Please design the 48-tooth wheel that tilts a rotary table's cradle. Distances run from the spindle's shoulder towards the brake.

The wheel sits on a 59.96 mm spindle, against a shoulder with, on a 70 mm circle, ten M5 threads and, midway between threads, two opposite 5 mm pins, 8 mm long.

The nitrided steel worm is right-hand and has one start, module 2.5 and 30 mm pitch diameter. It crosses 9 mm from the shoulder, 75 mm off axis. Its flanks have leads of 7.73 and 7.97 mm, so shifting it takes up wear. Play at the teeth: 0.01 mm.

The wheel carries the brake discs, clamped inside 82 mm diameter. The first must run 0.15 mm clear of a fixed face at 36 mm. The housing's throat is 128 mm.

It drives 85 N m at 30 rpm and passes on 300 N m from the brake, in oil. 300 a year.

The worm turns at 30 x 48 = 1,440 rpm and slides over the teeth at 2.3 m/s, so the wheel is tin bronze, CuSn12, against hard steel. At 85 N m the teeth carry 85 / 0.06 = 1,417 N.

The blank is turned. The teeth are milled to curve round the worm, each flank to its own lead; a hob would have to be made specially for the unequal leads. The toothed rim is 18 mm wide and 125 mm across, 1.5 mm clear of the throat.

A hub of 82 mm runs on to 36.15 mm from the shoulder, which sets the first disc's 0.15 mm gap. Brake torque thus bypasses the teeth.

Ten 5.5 mm holes let one set of screws clamp discs, wheel and spindle together. If they slipped, each pin would carry 300 / 0.07 = 4.3 kN, which presses on the bronze with 4,290 / (5 x 8) = 107 MPa.

The model, in build123d:

```python
"""Tilt worm wheel.

z = 0 is the middle of the toothed rim: the spindle's shoulder is at z = 9 and the brake lies towards -z.
The worm runs along y, at x = 75.
"""

import math
from collections import namedtuple
from types import SimpleNamespace
from build123d import *

X = Vector(1, 0, 0)
Y = Vector(0, 1, 0)
FLIP = Rot(180, 0, 0)
ABOVE, BELOW = (Align.CENTER, Align.CENTER, Align.MIN), (Align.CENTER, Align.CENTER, Align.MAX)
CLEAR = {3: 3.4, 4: 4.5, 5: 5.5, 6: 6.6, 8: 9, 10: 11, 12: 13.5}
SNUG = 0.02
FIT = 0.04
PIN = (5, 16)
WHEEL_X = 77.5
POSE = 45
HOUSING_W = 138
MOTOR_PLATE_Y = 130
MODULE = 2.5
WORM_D = 30
WHEEL_W = 18
WORM_BACKLASH = 0.01
LEAD = math.pi * MODULE
LEAD_STEP = 0.12
GEAR_MODULE = 1.25
GEAR_TEETH = 60
SHELF = 32
NOSE_T = 16
BRAKE_FACE = -27
FLOOR = -60
DISC_T = 0.5
DISC_GAP = 0.15
SPACER_T = DISC_T + 2 * DISC_GAP
PLATE_Z = [BRAKE_FACE - k * (SPACER_T + DISC_T) for k in (1, 2)]
DISC_Z = [z + DISC_T + DISC_GAP for z in PLATE_Z]
WHEEL_L = WHEEL_W / 2 - DISC_Z[0] - DISC_T
SPRINGS = 12
Holes = namedtuple("Holes", "kind places d depth pitch", defaults=[0])


def level(z):
    return Pos(0, 0, z)


def turn(angle):
    return Rot(0, 0, angle)


def ring(on, circle, count, start=0):
    return [on * turn(start + 360 * k / count) * Pos(circle / 2, 0) for k in range(count)]


def lifted(places, by, flip=False):
    return [p * level(by) * (FLIP if flip else Pos()) for p in places]


def drilled(places, d, depth):
    return Holes("drill", places, d, depth)


def reamed(places, d, depth):
    return Holes("ream", places, d, depth)


def tap_drill(h):
    """Diameter and depth of the hole under a thread."""
    return round((h.d - h.pitch) * 20) / 20, h.depth + 2 * h.pitch


def cut(holes):
    for h in holes:
        with Locations(h.places):
            Cylinder(h.d / 2, h.depth, align=BELOW, mode=Mode.SUBTRACT)
            if h.kind == "tap":
                core, depth = tap_drill(h)
                Cylinder(core / 2, depth, align=BELOW, mode=Mode.SUBTRACT)
            if h.kind == "chamfer":
                Cone(h.d / 2, h.d / 2 + h.depth, h.depth, align=BELOW, mode=Mode.SUBTRACT)
        if h.kind == "gallery":
            with Locations(lifted(h.places, -h.depth, flip=True)):
                Cone(h.d / 2, 0, 0.3 * h.d, align=ABOVE, mode=Mode.SUBTRACT)


def turned(*points):
    """Revolves the outline (r, z) about z; a third number chamfers that corner."""
    with BuildSketch() as outline:
        Polygon([p[:2] for p in points])
        for r, z, size in (p for p in points if len(p) == 3):
            chamfer(outline.vertices().sort_by_distance((r, z, 0))[0], size)
    revolve(Plane.XZ * outline.sketch, Axis.Z)


def drive(**sizes):
    """One axis: its sizes, and the places that follow from them."""
    a = SimpleNamespace(**sizes)
    a.top = SHELF + a.bearing[2] + NOSE_T
    a.end = FLOOR - a.cover_t
    a.worm = Plane((0, -(MODULE * a.teeth + WORM_D) / 2, 0), x_dir=Y, z_dir=X).location
    a.thrust = a.worm * level(a.shoulder) * (FLIP if a.shoulder < 0 else Pos())
    a.motor_axis = a.worm * turn(a.motor_angle) * Pos(GEAR_MODULE * (GEAR_TEETH + a.pinion) / 2, 0)
    a.motor = a.motor_axis * level(a.motor_at)
    a.worm_phase = turn(-a.pose * a.teeth)
    a.pinion_phase = turn(180 + (180 + (a.motor_angle + a.pose * a.teeth) * GEAR_TEETH) / a.pinion)
    a.outer_screws = ring(level(SHELF), a.outer_pcd, a.bolts, a.bolt_start)
    a.inner_screws = ring(level(a.top), a.inner_pcd, a.bolts, a.bolt_start)
    a.wheel_screws = ring(Pos(), a.wheel_pcd, a.bolts)
    a.wheel_pins = ring(level(WHEEL_W / 2), a.wheel_pcd, 2, 180 / a.bolts)
    a.retainer_screws = ring(Pos(), a.retainer - 10, 6, 15)
    a.cover_screws = ring(FLIP, a.cover_pcd, 8, 22.5)
    a.motor_screws = ring(a.motor, a.motor_pcd, 4, 45)
    a.plate_screws = ring(Pos(), a.barrel - 13, 4, a.plate_start)
    a.springs = [place for angle in (35, 45, 55) for place in ring(Pos(), a.barrel - 13, SPRINGS // 3, a.plate_start + angle)]
    return a


TILT = drive(teeth=48, pinion=32, pose=POSE, bearing=(80, 165, 22), race=124, inner_pcd=97, outer_pcd=148, bolts=10, bolt_start=0, nose=110, land=108, spigot=60,
             face=HOUSING_W - WHEEL_X, retainer=186, tail=60, bore=52, tail_seal=(60, 75, 8), wheel_pcd=70, throat=128, barrel=162, piston=152, hub=70, plate_start=45,
             cover=187, cover_t=WHEEL_X + FLOOR, cover_pcd=175, shoulder=-54.5, needle_at=56, gear_at=92,
             motor_angle=0, motor_at=MOTOR_PLATE_Y, motor_w=80, motor_l=153, motor_flange=8, motor_pcd=90, motor_m=6, motor_spigot=70, shaft=19, shaft_l=35, keyway=2.8)


def wheel_holes(a, top, depth):
    return [drilled(lifted(a.wheel_screws, top), CLEAR[5], depth)]


def flank_lead(a, side):
    """The worm's thread thickens toward -y, so shifting the worm toward +y takes up backlash."""
    return LEAD - side * math.copysign(LEAD_STEP, a.shoulder)


def wheel_gap(a, z):
    """The gap that the worm's thread sweeps between two teeth, at the level z."""
    centres, slope, flanks = (MODULE * a.teeth + WORM_D) / 2, math.tan(math.radians(20)), []
    deepest = math.sqrt((WORM_D / 2 + 1.25 * MODULE) ** 2 - z ** 2)
    for side in (1, -1):
        lead, points = flank_lead(a, side), []
        rolling = lead * a.teeth / math.tau
        for u in (deepest - (deepest - WORM_D / 2 + MODULE) * k / 5 for k in range(6)):
            r = math.hypot(u, z)
            along = lead * math.atan2(z, u) / math.tau + side * (LEAD / 4 - WORM_BACKLASH / 2 + (r - WORM_D / 2) * slope)
            contact = (centres - u - rolling) / (side * slope * u / r - lead / math.tau * z / r ** 2)
            points.append(Vector(centres - u, contact).rotate(Axis.Z, math.degrees((along - contact) / rolling) + (side < 0) * 360 / a.teeth))
        flanks.append(points)
    with BuildSketch(Plane.XY.offset(z)) as gap:
        with BuildLine():
            for points in flanks:
                Spline(points)
            roots, *_, tips = zip(*flanks)
            ThreePointArc(roots[0], (roots[0] + roots[1]).normalized() * (centres - deepest - 0.35), roots[1])
            Polyline(tips[0], *[tip.normalized() * (centres - WORM_D / 2 + 2 * MODULE) for tip in tips], tips[1])
        make_face()
    return gap.sketch


def wheel_blank(a):
    bore, hub, tip, foot = (a.tail - FIT + SNUG) / 2, a.wheel_pcd / 2 + 6, MODULE * (a.teeth / 2 + 1), WHEEL_W / 2 - WHEEL_L
    with BuildPart() as blank:
        turned((bore, foot), (hub, foot), (hub, -WHEEL_W / 2), (tip, -WHEEL_W / 2), (tip, WHEEL_W / 2), (bore, WHEEL_W / 2, 0.5))
    return blank.part


def worm_wheel_holes(a):
    return [*wheel_holes(a, WHEEL_W / 2, WHEEL_L), reamed(a.wheel_pins, PIN[0], 9)]


a = TILT

gap = loft([wheel_gap(a, k * (WHEEL_W + 1) / 4) for k in range(-2, 3)])
with BuildPart() as wheel:
    add(wheel_blank(a))
    with PolarLocations(0, a.teeth):
        add(gap, mode=Mode.SUBTRACT)
    cut(worm_wheel_holes(a))

result = wheel.part
```
